This piece is the motor housing of a robot's joint drive. It centres the motor behind the gear set and closes the drum. Depths count rearward from its front face.

- Gear case: a flange on the front face, with six M4 clearance holes on an 88 mm circle, and a round body of 80.96 mm that reaches 18 mm in.
- Stator: 92.96 mm across, its stack from 22 to 35 mm, its windings from 19 to 38 and within 91.6 mm across. A keyway for a 2 mm pin lies 44.5 mm from the axis, 15° anticlockwise from one of the end shield's threads as seen from the front. The stator is glued in.
- End shield: a 93.9 mm rim from 39 to 46 mm, with three radial M3 threads at 42.5.
- Rear cover: a 97 mm bore that slides on from 39 mm.
- The drum goes into a 100.6 mm sleeve, which ends 5 mm behind the front face. From there on the bore is 105 mm and clears the heads of the M3 screws.

The motor's peak torque is 6.2 N m. Its heat must get out through the housing. We build 400 a year.

Rotor and stator must share one axis with the gear case, and the load is small. That makes this a turned piece. 7075-T6 bar conducts heat well and holds fine threads.

The bores grow toward the rear: 81, 92, 93 and 94 mm. All can be cut from that end in one setting, which keeps them in line. The half-millimetre step from 92 to 93 stops the stator at 22 mm.

Outside it is 100 mm. The front wall is therefore 9.5 mm thick and takes six M4 threads, 13 mm deep. Round the stator 3.5 mm is left. A 2 mm hole holds the key, which only sets the stator's angle. Alone it would see 6.2 / 0.0445 = 140 N at least 4 mm out from the wall, and bend at 140 x 4 / 0.785 = 710 MPa, too much for a soft pin. The glue takes the torque: 6.2 / 0.0465 = 133 N on 3.14 x 93 x 13 = 3800 mm² is under 0.04 MPa.

At the rear a lip 1.4 mm thick fits between shield and cover. Three 3.4 mm holes let the same screws hold all three pieces.

CAD program (CadQuery, mm):

```python
"""Short housing. z = 0 is the front face of the whole drive; the housing's own front face is at z = -23, and depths run from there toward -z."""

import math
import cadquery as cq

SHIELD_T = 7
SKIRT = 1.5
LEAD_IN = 0.5
RIM_PLAY = 0.12
GEAR_SPIGOT = 2
GEAR_FLANGE = 3
STATOR_KEY = 2
KEY_ANGLE = 15
RIM_SCREW_ANGLES = (0, 120, 240)
PITCH = {4: 0.7}
CLEARANCE = {3: 3.4}

diameter = 100
mount_circle = 88
mount_screw = 5
bearing_width = 13
gear_d = 81
gear_length = 26
stator_d = 93
stack = 13
end_turns = 3

case_screw = mount_screw - 1
bearing_z = -case_screw - 1
gear_z = bearing_z - bearing_width
housing_z = gear_z - GEAR_SPIGOT - GEAR_FLANGE
# The end turns lie round the boss of the front rotor bearing.
stator_z = gear_z - gear_length + end_turns - 1
shield_z = stator_z - stack - 2 * end_turns - 1
shield_d = diameter - 4 * SKIRT

lip = diameter - 2 * SKIRT - RIM_PLAY
end = shield_z - SHIELD_T
stator_seat = stator_z - end_turns

housing_section = [
    (gear_d / 2, housing_z - LEAD_IN),
    (gear_d / 2 + LEAD_IN, housing_z),
    (diameter / 2 - LEAD_IN, housing_z),
    (diameter / 2, housing_z - LEAD_IN),
    (diameter / 2, shield_z + LEAD_IN),
    (diameter / 2 - LEAD_IN, shield_z),
    (lip / 2, shield_z),
    (lip / 2, end + 0.3),
    (lip / 2 - 0.3, end),
    (shield_d / 2 + 0.3, end),
    (shield_d / 2, end + 0.3),
    (shield_d / 2, shield_z),
    (stator_d / 2, shield_z),
    (stator_d / 2, stator_seat),
    (stator_d / 2 - 0.5, stator_seat),
    (stator_d / 2 - 0.5, stator_z + 1),
    (gear_d / 2, stator_z + 1),
]

part = cq.Workplane("XZ").polyline(housing_section).close().revolve(360, (0, 0), (0, 1))

# Blind threads, with the core hole two pitches deeper.
front = cq.Workplane("XY", origin=(0, 0, housing_z))
thread_depth = case_screw + 9
screws = front.polarArray(mount_circle / 2, 0, 360, 6)
part = part.cut(screws.circle(case_screw / 2).extrude(-thread_depth))
part = part.cut(screws.circle((case_screw - PITCH[case_screw]) / 2).extrude(-thread_depth - 2 * PITCH[case_screw]))

key_radius = stator_d / 2 - STATOR_KEY
key_at = (key_radius * math.cos(math.radians(KEY_ANGLE)), key_radius * math.sin(math.radians(KEY_ANGLE)))
part = part.cut(front.pushPoints([key_at]).circle((STATOR_KEY + 0.05) / 2).extrude(stator_z - housing_z))

rim_screw = (
    cq.Workplane("YZ", origin=(diameter / 2, 0, shield_z - SHIELD_T / 2))
    .circle(CLEARANCE[3] / 2)
    .extrude(-5)
)
for angle in RIM_SCREW_ANGLES:
    part = part.cut(rim_screw.rotate((0, 0, 0), (0, 0, 1), angle))

result = part
```
